- Seats a motor rotor in a magnetizing coil, with the rotor's middle at the coil's middle.
- Datum: the underside of the coil's lower end plate, on the bore's axis. The coil's middle is 56.5 mm above.
- The plate has a 16.4 mm hole; from 3 mm up, a 17 mm bore follows.
- Two M4 threads in the underside, 18 mm either side of the axis.
- Rotor: 16 mm across, 20 long; its 4 mm shaft sticks out 10 mm below. It is lowered by hand or gripper every few seconds.
- The bore pulses to 3.7 T and lies next to a hot coil.
- Chips fall in with the rotors and must not collect.
- It is exchanged from below, through a 50 mm hatch.
- 40 a year.

Metal here would heat and kick in every pulse, and ordinary plastics creep beside a hot coil. PEEK avoids both and wears well against steel shafts. It is turned from bar.

The stem is 16.3 mm across, to be centred by the plate's hole, and 46.5 mm high: the coil's middle less half a rotor. A cone, 14 mm wide at the mouth, catches a shaft up to 5 mm off and leads it into a 4.2 mm hole. The rotor rests on the rim round the cone, 0.65 mm wide.

The narrow hole ends 13 mm down, beyond the shaft's tip. From there an 8 mm chute runs out at the bottom, so chips that pass the hole fall free. The cone is so wide for their sake: an 8 mm mouth would do for the shaft, but would leave a level flat 3.65 mm wide all round, where chips stay under the next rotor. Chips finer than 0.65 mm can still lie on the rim, and those finer than 0.35 mm can settle in the gap round the stem; both are wiped out when the nest is exchanged.

The flange is 48 mm across and 4 thick, with two 4.5 mm screw holes, and passes the hatch.

The part in build123d (millimetres):

```python
"""Nest."""

from build123d import *

CLEAR = {4: 4.5, 5: 5.5, 6: 6.6, 8: 9, 10: 11}  # clearance holes
EDGE = 0.5  # edge break
END_T = 15
COIL_H = 17
COILS = 3
DISC_T = 1
TUBE_PLAY = 0.5  # between two discs
TUBE_D = 6
NEST_D, NEST_T, NEST_SCREW_X, NEST_HOLE, NEST_HOLE_L, NEST_MOUTH = 48, 4, 18, 4.2, 14, 14
NEST_STEM, NEST_CHUTE = 16.3, 8  # the stem clears the 17 mm bore, even at its smallest
ROTOR_L = 20
LAYER = TUBE_D + TUBE_PLAY
TIER = LAYER + COIL_H + 2 * DISC_T
COIL_LEVELS = [LAYER + DISC_T + i * TIER for i in range(COILS)]
NEST_H = END_T + COIL_LEVELS[1] + (COIL_H - ROTOR_L) / 2  # puts the magnet at the middle of the field
UP = (Align.CENTER, Align.CENTER, Align.MIN)
FLIP = Rot(180, 0, 0)
NEST_SCREWS = [(-NEST_SCREW_X, 0), (NEST_SCREW_X, 0)]


def boss(d, low, high, mode=Mode.ADD):
    with Locations((0, 0, low)):
        Cylinder(d / 2, high - low, align=UP, mode=mode)


def drill(places, d):
    with Locations(*places):
        Hole(d / 2)


with BuildPart() as part:
    boss(NEST_D, -NEST_T, 0)
    boss(NEST_STEM, 0, NEST_H)
    chamfer(part.edges().group_by(Axis.Z)[-1], EDGE)
    with Locations((0, 0, NEST_H)):  # the cone leads shaft and chips in; its rim carries the rotor
        CounterSinkHole(NEST_HOLE / 2, NEST_MOUTH / 2, NEST_HOLE_L, 90)
    with Locations(Pos(Z=NEST_H - NEST_HOLE_L) * FLIP):  # chips fall through
        CounterSinkHole(NEST_HOLE / 2, NEST_CHUTE / 2, counter_sink_angle=140)
    drill(NEST_SCREWS, CLEAR[4])

result = part.part
```
